In each of a telescope mount's two arms, a large belt wheel turns inside an open case. Its upper bearing needs a support that comes off without disturbing the case. We need 120 a year.

Heights are from the case's rim; angles are from the direction opposite the belt.
- Bearing: 40 x 52 x 7 mm, lower face at 1.5 mm.
- Wheel below: top at 1.1 mm. Its belt, 57.2 mm across its back, reaches 0.9 mm and leaves at 180°.
- Rim: 29 to 37 mm from the axis, with M3 threads at 32 mm radius at 0° and ±97°, and 3 mm dowels at ±48°.
- On the belt side, a sliding part comes within 30.2 mm of the axis.
- The lid leaves 35 mm radius up to 8.5 mm height, and 29.3 mm radius up to 9.8 mm. In one arm, two of its screw bosses, at ±114°, come within 30.7 mm of the axis up to 8.5 mm height.
- Load: about 900 N sideways and 440 N upward from the bearing.

The support must hold a bearing directly over a wheel, yet leave one side open for the belt. It is milled from 6061-T6, with foot, bearing seat and dowel holes cut in one set-up so that they agree.

The foot is 5 mm thick and stands on the rim only on the side away from the belt. On the belt side the underside is raised 1.7 mm above the rim, clear of belt and wheel, and the outline shrinks to 29.8 mm radius to miss the sliding part.

A ring 58 mm across leaves a 3 mm wall round the bearing. The lip above it is 1.1 mm thick and reaches 1.75 mm over the outer ring. At 440 N, its shear is 440 / (π × 52 × 1.1) = 2.4 MPa.

Two dowels place the bearing. Both lie to one side of its axis, so the 900 N can put about 700 N on one of them: over 7 mm² that is 100 MPa. Three M3 screws hold the bridge down.

The part in build123d (millimetres):

```python
"""Bearing bridge. Dowelled and screwed on the case's rim, over the output wheel. The rim is at z = 39 (CASE_H); the belt leaves toward -x."""

import math
from build123d import *

LEAD = 0.4
SEAT = 0.01
CLEAR = {2.5: 2.9, 3: 3.4, 4: 4.5, 5: 5.5, 6: 6.6, 8: 9}
BEARING = {"696": (6, 15, 5), "626": (6, 19, 6), "6804": (20, 32, 7), "6204": (20, 47, 14), "6005": (25, 47, 12), "6808": (40, 52, 7)}
ARM_W = 74
CASE_H = 39
SKIRT = 2
MAIN_Z = 40.5
CLAMP_Z = 44
BRIDGE_R, BRIDGE_RING, BRIDGE_END, BRIDGE_TOP, BRIDGE_LIP = 29.8, 29, -8, 48.6, 48.5  # holds the upper main bearing
BRIDGE_SCREW_R, BRIDGE_SCREW_ANGLES, BRIDGE_DOWEL_ANGLES = 32, (0, 97, -97), (48, -48)
DOWN = (Align.CENTER, Align.CENTER, Align.MAX)
CUT = Mode.SUBTRACT


def polar(r, angle):
    return r * math.cos(math.radians(angle)), r * math.sin(math.radians(angle))


def drill(d, depth):
    Cylinder(d / 2, depth, align=DOWN, mode=CUT)


def seat(d, depth):
    """A bore with its lead-in."""
    drill(d, depth)
    Cone(d / 2, d / 2 + LEAD, LEAD, align=DOWN, mode=CUT)


def facing(normal, *points):
    """Locations on a face that looks along normal."""
    return Locations(*[Plane(origin=p, z_dir=normal).location for p in points])


def on_top(z, points):
    return facing((0, 0, 1), *[(x, y, z) for x, y in points])


def under(z, points):
    return facing((0, 0, -1), *[(x, y, z) for x, y in points])


BRIDGE_SCREW_PLACES, BRIDGE_DOWEL_PLACES = ([polar(BRIDGE_SCREW_R, angle) for angle in angles] for angles in (BRIDGE_SCREW_ANGLES, BRIDGE_DOWEL_ANGLES))
UNDER_SKIRT = ARM_W / 2 - SKIRT - 0.3
MAIN_TOP = MAIN_Z + BEARING["6808"][2]

low = MAIN_Z + 0.2
with BuildPart() as bridge:
    with BuildSketch(Plane.XY.offset(CASE_H)) as foot:
        Circle(UNDER_SKIRT)
        with Locations((BRIDGE_END, 0)):
            Rectangle(ARM_W, ARM_W, align=(Align.MAX, Align.CENTER), mode=CUT)
        Circle(BRIDGE_R)
        fillet([v for v in foot.vertices() if abs(v.X - BRIDGE_END) < 0.01 and abs(v.Y) < BRIDGE_R], 2.2)
    extrude(amount=CLAMP_Z - CASE_H)
    with on_top(BRIDGE_TOP, [(0, 0)]):
        Cylinder(BRIDGE_RING, BRIDGE_TOP - low, align=DOWN)
    with on_top(low, [(0, 0)]):
        drill(2 * BRIDGE_RING, low - CASE_H)
    with Locations((BRIDGE_END, 0, low)):
        Box(ARM_W, ARM_W, low - CASE_H, align=(Align.MAX, Align.CENTER, Align.MAX), mode=CUT)
    with under(low, [(0, 0)]):
        seat(BEARING["6808"][1] + SEAT, MAIN_TOP - low)
        drill(BRIDGE_LIP, BRIDGE_TOP - low)
    with on_top(CLAMP_Z, BRIDGE_SCREW_PLACES):
        drill(CLEAR[3], CLAMP_Z - CASE_H)
    with on_top(CLAMP_Z, BRIDGE_DOWEL_PLACES):
        drill(3 + 3 * SEAT, CLAMP_Z - CASE_H)

result = bridge.part
```
